We need a cross wall for the welded base frame of a mobile robot. It ties together two upright bearing plates that carry the lift shaft and part of a tall mast, and keeps them from leaning sideways.

Take the floor plate's top face and the robot's centre line as datum. The bearing plates' inner faces are at 285 mm on either side, and they stand on the same floor plate. A cable rail crosses over the wall with its underside 135 mm above the floor plate, so nothing may stand higher.

The worst sideways push at the top is about 450 N: some 560 kg of mast and goods at 0.8 m/s². Assume this wall takes it alone. It sits under covers in a dry hall. Quantity: 500 a year.

The wall is a flat piece of 10 mm S235, laser-cut and welded to the floor plate and to both bearing plates. It is 570 mm long and 135 mm high, so it fills the space between the plates and ends level with the cable rail.

Three windows of 110 x 65 mm, with corners of radius 20, take out about 1.6 kg of 6. They leave bands of 35 mm above and below, 80 mm between windows and 40 mm at the ends.

The uprights beside the windows are the weak place when the top is pushed sideways. Even if one 40 mm end upright took all 450 N, its bending moment would be 450 × 65 / 2 = 14.6 N·m. Over a section modulus of 10 × 40² / 6 = 2,670 mm³ that is about 5.5 MPa, so the windows cost nothing in strength.

CAD program (FreeCAD, mm):

```python
"""Middle wall. z = 0 is the hall's floor, 40 mm below the floor plate's top face; y = 0 is the robot's centre line."""

import FreeCAD as App
import Part
from FreeCAD import Vector

PLATE = 10
FLOOR_Z = 40
FRAME_Z = 175
CHEEK_Y = 290


def patch(u0, u1, v0, v1, thickness, r=0):
    block = Part.makeBox(thickness, u1 - u0, v1 - v0, Vector(-thickness / 2, u0, v0))
    if r:
        corners = [e for e in block.Edges if e.BoundBox.XLength > thickness / 2]
        block = block.makeFillet(r, corners)
    return block


half = CHEEK_Y - PLATE / 2
wall = patch(-half, half, FLOOR_Z, FRAME_Z, PLATE)
for y in (-190, 0, 190):
    wall = wall.cut(patch(y - 55, y + 55, 75, 140, 2 * PLATE, 20))

result = wall
Part.show(result)
```
